Second gear of a pad drive: it takes its turn from a worm and passes it to a larger wheel beside it. Heights are from the gearbox floor.

It spins on a fixed 3 mm pin, between a boss that ends at 3.3 mm and the lid's boss at 15.2 mm. The brass worm has one right-hand thread of module 0.7, a pitch diameter of 8.4 mm and a lead angle of 4.8 degrees; its axis passes 14 mm from the pin at height 6 mm. The next wheel has 39 teeth of module 0.8 with a profile shift of -0.25, stands 20.8 mm away and spans heights 9.6 to 14.7 mm. Another gear's rim passes 11.8 mm from the pin, below 9.2 mm.

Peak tooth forces are 26 N at the worm and 45 N at the next wheel, at up to 232 rpm, both ways, in grease. Quantity: 100,000 a year.

The centre distances settle the tooth counts. At the worm 9.8 mm of pitch radius remains, which is 28 teeth; at the next wheel it is 5.2 mm, or 13 teeth. I make both in one piece of acetal, which slides well on brass.

The wheel is 5 mm wide and centred on the worm. At 21 mm across its tips it clears the passing rim by 1.3 mm. Its teeth lean at the worm's 4.8 degrees, so they line up with its thread. The rim is straight, not hollowed round the worm, so at 26 N they first touch only in a patch about 1 mm wide at mid-width, which grows as the acetal wears in. Leaning teeth would need a turning cavity, so the blank is moulded with a plain rim and the teeth are hobbed true to the bore.

The 13-tooth pinion is moulded. A profile shift of +0.25 keeps its roots from being undercut and matches its mate. It is 6.5 mm long and overlaps the mating wheel at both ends. A 3 mm deep recess under the wheel evens out the wall, and the bore has 0.12 mm of play on the pin.

CAD program (CadQuery, mm):

```python
"""Worm wheel. Right-hand helical teeth, hobbed at the worm's lead angle, under a spur pinion. The gearbox floor is z = 33."""

import math
import cadquery as cq


def tan(angle):
    return math.tan(math.radians(angle))


def polar(r, angle):
    return cq.Vector(r * math.cos(math.radians(angle)), r * math.sin(math.radians(angle)), 0)


WORM_M, WORM_R, WHEEL_TEETH = 0.7, 4.2, 28
MID_M = 0.8
MID_PINION = 13
SHIFT, BACKLASH, ROOT_ROUND = 0.25, 0.08, 0.38   # profile shift of the pinions; thinning of each tooth; its root fillet in modules
LEAD = math.pi * WORM_M
WHEEL_LEAD = math.pi * WORM_M * WHEEL_TEETH * 2 * math.pi * WORM_R / LEAD   # its teeth lean at the worm's lead angle
WORM_Z = 39
TOP_GEAR_Z = 48
WHEEL_W = 5
WHEEL_Z = WORM_Z - WHEEL_W / 2               # the wheel's underside, drawn 0.2 above the boss under it
PIN_R = 1.5
GEAR_BORE_R = PIN_R + 0.06


def turned(points):
    """Revolves a section of (r, z) points about z."""
    return cq.Workplane("XZ").polyline(points).close().revolve(360, (0, 0), (0, 1))


def bore(r, mouth, floor, lead_in=0.4):
    """A straight hole with a chamfer at its mouth."""
    return turned([(0, mouth), (r + lead_in, mouth), (r, mouth + lead_in), (r, floor), (0, floor)])


def teeth(module, count, shift):
    """The outline of an involute gear of 20 degrees, with a tooth on +x."""
    pitch, corner = module * count / 2, ROOT_ROUND * module
    base, tip, root = pitch * math.cos(math.radians(20)), pitch + module * (1 + shift), pitch - module * (1.25 - shift)

    def involute(r):
        pressure = math.acos(min(base / r, 1))
        return math.tan(pressure) - pressure

    def half(r):
        return math.degrees((module * (math.pi / 2 + 2 * shift * tan(20)) - BACKLASH) / (2 * pitch) + involute(pitch) - involute(r))

    foot, step = max(base, root + corner), 360 / count
    toe = half(foot) + math.degrees(corner / root)
    edges = []
    for k in range(count):
        mid = k * step
        for side in (-1, 1):
            flank = mid + side * half(foot)
            edges.append(cq.Edge.makeThreePointArc(*[polar(r, mid + side * half(r)) for r in (foot, (foot + tip) / 2, tip)]))
            if foot > root + corner:
                edges.append(cq.Edge.makeLine(polar(root + corner, flank), polar(foot, flank)))
            edges.append(cq.Edge.makeTangentArc(polar(root + corner, flank), polar(-1, flank), polar(root, mid + side * toe)))
        edges.append(cq.Edge.makeLine(polar(tip, mid - half(tip)), polar(tip, mid + half(tip))))
        edges.append(cq.Edge.makeLine(polar(root, mid + toe), polar(root, mid + step - toe)))
    return cq.Workplane("XY").add(cq.Wire.assembleEdges(edges)).toPending()


def relief(inner, outer, face, floor):
    """Cores a wheel between its hub and its rim."""
    return turned([(inner, face), (outer, face), (outer - 0.2, floor), (inner + 0.2, floor)])


high, twist = WHEEL_Z + WHEEL_W, 360 * WHEEL_W / WHEEL_LEAD
wheel = (
    teeth(WORM_M, WHEEL_TEETH, 0)
    .twistExtrude(WHEEL_W, twist)
    .rotate((0, 0, 0), (0, 0, 1), -twist / 2)
    .translate((0, 0, WHEEL_Z))
)
pinion = teeth(MID_M, MID_PINION, SHIFT).extrude(TOP_GEAR_Z - high).translate((0, 0, high))

result = (
    wheel.union(pinion)
    .cut(relief(3.1, 7, WHEEL_Z, high - 2))
    .cut(bore(GEAR_BORE_R, WHEEL_Z, TOP_GEAR_Z, 0.3))
)
```
